A wheel hub runs in two angular contact bearings, and this part draws their inner rings together. It must stay at whatever angle gives the right drag, with about 1 kN of preload and some 2 kN when the wheel is loaded. Measured from the rear bearing's face, the hub's M85 x 1.5 thread runs from 1 to 8.5 mm. The inner ring's face spans 90 to 98.5 mm in diameter, the fixed outer ring's face starts at 106.5 mm, and a fixed gear begins 9.5 mm behind the bearing. It works in gear oil, is set with a spanner from the rear, and 5,000 are needed a year.

The lock has to work at any angle, so a tab washer with its fixed steps is out. I pinch the thread instead. Two opposite slits, 0.8 mm wide, cut through the thread 4.5 mm from the bearing side. An M3 countersunk screw across each slit pulls the thin rear lip forward, and the thread flanks jam on the hub. Having two keeps the pull even.

The nut is turned and threaded from C45 tube, then drilled and slit. At 104 mm outside it covers the inner ring's face and stays 1.25 mm a side clear of the outer ring's. Its 8.5 mm thickness ends flush with the hub's thread and leaves 1 mm to the fixed gear, so the screw heads are sunk. Four 4 mm spanner holes lie on a 94.5 mm circle, between the slits where the ring is whole.

The part in CadQuery (millimetres):

```python
"""Bearing nut."""

from math import cos, radians, sin
import cadquery as cq

CLEAR = {3: 3.4, 4: 4.5, 5: 5.5, 6: 6.6}
NUT_M = 85
NUT_D = 104
NUT_T = 8.5
NUT_PCD = 94.5
NUT_HOLE = 4
NUT_SLIT_R, NUT_SLIT_AT, NUT_SLIT_W = 36, 4.5, 0.8  # two slits, which the lock screws draw shut on the thread


def polar(r, angle):
    return r * cos(radians(angle)), r * sin(radians(angle))


def circle_of(pcd, angles):
    """Places on a pitch circle."""
    return [polar(pcd / 2, a) for a in angles]


NUT_LOCK_ANGLES, NUT_SPANNER_ANGLES = (0, 180), (60, 120, 240, 300)
NUT_LOCK_M = 3
NUT_SINK_D = 6.8

nut = (
    cq.Workplane("XY")
    .circle(NUT_D / 2)
    .extrude(NUT_T)
    .edges("%CIRCLE")
    .chamfer(0.5)
    .faces(">Z")
    .workplane()
    .hole(NUT_M)
    .faces(">Z")
    .workplane()
    .pushPoints(circle_of(NUT_PCD, NUT_SPANNER_ANGLES))
    .hole(NUT_HOLE)
    .faces(">Z")
    .workplane()
    .pushPoints(circle_of(NUT_PCD, NUT_LOCK_ANGLES))
    .hole(NUT_LOCK_M)
    .faces(">Z")
    .workplane()
    .pushPoints(circle_of(NUT_PCD, NUT_LOCK_ANGLES))
    .cskHole(CLEAR[NUT_LOCK_M], NUT_SINK_D, 90, depth=NUT_T - NUT_SLIT_AT)
)

slit = (
    cq.Workplane("XY")
    .box(NUT_D, NUT_D, NUT_SLIT_W, centered=(False, True, False))
    .translate((NUT_SLIT_R, 0, NUT_SLIT_AT))
)
for a in NUT_LOCK_ANGLES:
    nut = nut.cut(slit.rotate((0, 0, 0), (0, 0, 1), a))

result = nut
```
